This part closes the opening over a robot vacuum's dust bin, is opened by hand at every emptying and must stand open by itself at just over 90°. From the middle of the opening, at the level of the top face: the opening is 209.4 x 121.4 mm with sides bowed to radii of about 600 and 150 mm and corners of 40.7 mm; open-topped bearing grooves of 3.85 mm lie 71 mm ahead and 4.6 mm down, from 22.4 to 25.3 mm on each side, with a pocket 44.7 mm wide between them, open below, and a stop at its rear, whose face looks downward, 5 mm down and from 15.4 to 17.8 mm behind the grooves' axis; the fixed panel ahead of the opening reaches back over these grooves and ends, with an edge rounded by 1.2 mm, 10.3 mm behind their axis; a push latch 51.5 mm behind the middle holds a 6 x 2 mm magnet and needs 1.5 mm of overtravel; the bin's top lies 5.5 mm down; and an oval push pad of 35 x 21 x 1.2 mm is glued into the lid's top, 2 mm ahead of the middle. Volume is 30,000 a year, for dry rooms.

The hinge axis lies under the fixed panel, so the lid has to reach round the panel's edge. A J-shaped neck 44 mm wide and 3.2 mm thick does this. Its inner radius of 11.7 mm swings past the rounded edge, whose farthest point is about 11.3 mm from the axis. The J is open upward, so it moulds in ABS without a slide under it. Its short limb, which carries the pins, is a solid 5 mm thick: it sets the cooling time and may sink, though out of sight. It should be cored from above with slots 2 mm wide and 13 mm deep, which leave walls of 1.5 mm and end 3 mm short of the neck's ends, where the pins stand; the neck's 3.2 mm then sets the cooling time, at about 40% of what the solid limb needs. A lug at its foot meets the stop at 92°.

Pins of 3.6 mm at both ends of the neck drop into the grooves from above, before the panel is fitted; the panel then keeps them in.

The plate is 2.2 mm thick and follows the opening with a 0.7 mm seam, except over the neck, where its edge runs straight and the gap is 1.05 to 1.45 mm. Ribs only 0.8 mm deep add just about 5% to its stiffness, so the plate itself has to take the push; with the 1.5 mm of overtravel they still clear the bin's top by more than 1 mm. A shallow ring under the rear edge seats the latch's magnet, and an oval recess 1 mm deep on top takes a push pad.

The part in build123d (millimetres):

```python
"""Lid. The origin lies 75 mm below the middle of the opening at the top face; the front is toward -y."""

from functools import cache
from math import acos, asin, atan2, cos, degrees, hypot, radians, sin
from build123d import *

CUT = Mode.SUBTRACT
SIDES = (1, -1)  # left, right
DRAFT = 0.6  # degrees, on the ends of the neck
TOP_Z = 75
LID_A, LID_B, LID_LONG_R, LID_SHORT_R, LID_CORNER_R, LID_Z = 104, 60, 600, 150, 40, 72.8
PUSH_PAD_L, PUSH_PAD_W, PUSH_PAD_T, PUSH_PAD_Y = 35, 21, 1, -2
HINGE_Y, HINGE_Z, HINGE_W, HINGE_PIN_D, HINGE_PIN_L, NECK_R, NECK_T, LID_OPEN = -71, 70.4, 44, 3.6, 3, 11.7, 3.2, 92
LID_STOP_R, LID_STOP_Z = 17.3, 70
PUSH_LATCH_Y = 51.5
MAGNET_D = 6


def polar(r, angle, centre=(0, 0)):
    return (centre[0] + r * cos(radians(angle)), centre[1] + r * sin(radians(angle)))


def turned(points, angle):
    """Points swung round the sketch's origin by so many degrees."""
    return [polar(hypot(x, y), degrees(atan2(y, x)) + angle) for x, y in points]


def discs(points, d, z=0, plane=Plane.XY):
    with BuildSketch(plane.offset(z)) as sketch:
        with Locations(*points):
            Circle(d / 2)
    return sketch.sketch


def disc(d, z=0, at=(0, 0), plane=Plane.XY):
    return discs([at], d, z, plane)


def rects(points, length, width, z=0, r=0, angle=0, plane=Plane.XY):
    with BuildSketch(plane.offset(z)) as sketch:
        with Locations(*points):
            if r:
                RectangleRounded(length, width, r, rotation=angle)
            else:
                Rectangle(length, width, rotation=angle)
    return sketch.sketch


def rect(x0, x1, y0, y1, z=0, r=0, plane=Plane.XY):
    return rects([((x0 + x1) / 2, (y0 + y1) / 2)], abs(x1 - x0), abs(y1 - y0), z, r, plane=plane)


def oval(length, width, z=0, at=(0, 0), angle=0, plane=Plane.XY):
    with BuildSketch(plane.offset(z)) as sketch:
        with Locations(at):
            SlotOverall(length, width, rotation=angle)
    return sketch.sketch


def lid_plan(z, grow=0):
    """Four bowed sides with round corners."""
    with BuildSketch(Plane.XY.offset(z)) as sketch:
        Rectangle(3 * LID_A, 3 * LID_B)
        for a, half, r in ((90, LID_B, LID_LONG_R), (270, LID_B, LID_LONG_R), (0, LID_A, LID_SHORT_R), (180, LID_A, LID_SHORT_R)):
            with Locations(Pos(*polar(half - r, a)) * Rot(0, 0, a + 180)):
                Circle(r + grow, mode=Mode.INTERSECT)
        fillet(sketch.vertices(), LID_CORNER_R + grow)
    return sketch.sketch


def extrude_drafted(sketch, amount, taper=DRAFT, mode=Mode.ADD):
    """An extrusion that narrows as it goes, with true planes and cones whichever way it runs."""
    solids = []
    for face in sketch.faces():
        place = Plane(face.center(), z_dir=face.normal_at()).location
        flat = place.inverse() * face
        solid = Solid.extrude_taper(flat, flat.normal_at() * abs(amount), taper)
        solids.append(place * (solid if solid.center().Z * amount > 0 else solid.mirror(Plane.XY)))
    add(solids, mode=mode)


def neck_section():
    """The lid's gooseneck, about the hinge's axis. The lug at its foot meets the stop behind the pocket when the lid stands open."""
    outer, drop, rise = NECK_R + NECK_T, LID_STOP_Z - HINGE_Z, LID_Z + 0.5 - HINGE_Z
    knee, root = polar(NECK_R, -degrees(acos(1.65 / NECK_R))), polar(outer, degrees(asin(drop / outer)) - LID_OPEN)
    tip = turned([(LID_STOP_R, drop)], -LID_OPEN)[0]
    with BuildSketch(Plane((0, HINGE_Y, HINGE_Z), x_dir=(0, 1, 0), z_dir=(1, 0, 0))) as sketch:
        with BuildLine():
            ThreePointArc((NECK_R, 0), polar(NECK_R, -45), knee)
            Polyline(knee, (1.5, 1.2), (-3.5, 1.2), (-3.2, tip[1] + 0.3), tip, root)
            ThreePointArc(root, polar(outer, -45), (outer, 0))
            Polyline((outer, 0), (outer + 0.05, rise), (NECK_R + 0.05, rise), (NECK_R, 0))
        make_face()
    return sketch.sketch


@cache
def make_lid():
    with BuildPart() as lid:
        # gooseneck and pins along the front edge
        extrude(neck_section(), amount=HINGE_W, both=True)
        extrude_drafted(rects([(0, HINGE_Y)], HINGE_W, 40, LID_Z + 1), amount=-22, mode=Mode.INTERSECT)
        for s in SIDES:
            extrude(disc(HINGE_PIN_D, s * (HINGE_W / 2 - 0.06), (HINGE_Y, HINGE_Z), Plane.YZ), amount=s * HINGE_PIN_L)
        extrude(lid_plan(LID_Z), amount=TOP_Z - LID_Z)
        fillet(lid.edges().group_by(Axis.Z)[-1], 0.5)
        # the edge runs straight over the gooseneck
        extrude(rects([(0, HINGE_Y + NECK_R - 1.95)], HINGE_W + 0.1, 4, LID_Z), amount=TOP_Z - LID_Z, mode=CUT)
        extrude(rect(-HINGE_W / 2 - 12, HINGE_W / 2 + 12, HINGE_Y + NECK_R + 0.6, -35, LID_Z, 2), amount=-0.8)
        extrude(oval(PUSH_PAD_L + 0.8, PUSH_PAD_W + 0.8, TOP_Z, (0, PUSH_PAD_Y)), amount=-PUSH_PAD_T, mode=CUT)
        # ribs, and the seat of the latch's magnet
        extrude(rects([(0, y) for y in (-14, 10, 34)], 170, 1.2, LID_Z), amount=-0.8)
        extrude(rects([(x, 10) for x in (-60, -22, 22, 60)], 1.2, 48, LID_Z), amount=-0.8)
        extrude(disc(MAGNET_D + 2.4, LID_Z, (0, PUSH_LATCH_Y)), amount=-1.8)
        extrude(disc(MAGNET_D + 0.1, LID_Z, (0, PUSH_LATCH_Y)), amount=-1.8, mode=CUT)
    return lid.part


result = make_lid()
```
